- Leads cold water from the top port of a storage water heater down to the bottom, so that it doesn't mix with the hot water above.
- It hangs from a collar on a ledge in the port. Datum: that ledge. The collar has a socket 19 mm in diameter, whose end is 2 mm above the ledge.
- Below the ledge it passes a 20 mm throat.
- The tank's bottom is 1,170 mm below the ledge at this place. Water should leave 100 to 200 mm above it, clear of sediment.
- If the supply fails, the tube must not siphon the tank empty.
- Flow up to 15 L/min. Drinking water, up to 99 °C when the relief valve opens; no pressure difference to speak of.
- 100,000 a year.

With the same pressure inside and out, the tube only has to hang straight and stand hot drinking water. Polypropylene does that cheaply and can be welded to a collar of the same plastic.

The socket and throat settle the outside at 19 mm. A 1.5 mm wall leaves a 16 mm bore, in which 15 L/min runs at 1.2 m/s.

The length is 1,040 mm. From its seat 2 mm above the ledge, the tube ends 1,038 mm below it, so water leaves 132 mm above the tank's bottom.

A 3 mm hole through one wall, 100 mm below the top, breaks a siphon: once the water has fallen to the hole, air enters and the flow stops. In normal use only a little cold water escapes there.

The tube is cut from extruded stock and drilled, so it needs no mould of its own.

CAD program (CadQuery, mm):

```python
"""Dip tube. Its top lies on z = 0; the small hole breaks a siphon."""

import cadquery as cq

DIP_D, DIP_WALL, DIP_L, DIP_VENT = 19, 1.5, 1040, (3, 100)

tube = (
    cq.Workplane("XY")
    .circle(DIP_D / 2)
    .circle(DIP_D / 2 - DIP_WALL)
    .extrude(-DIP_L)
)

# Punch for a hole through one wall
punch = (
    cq.Workplane("YZ", origin=(0, 0, -DIP_VENT[1]))
    .circle(DIP_VENT[0] / 2)
    .extrude(DIP_D)
)

result = tube.cut(punch)
```
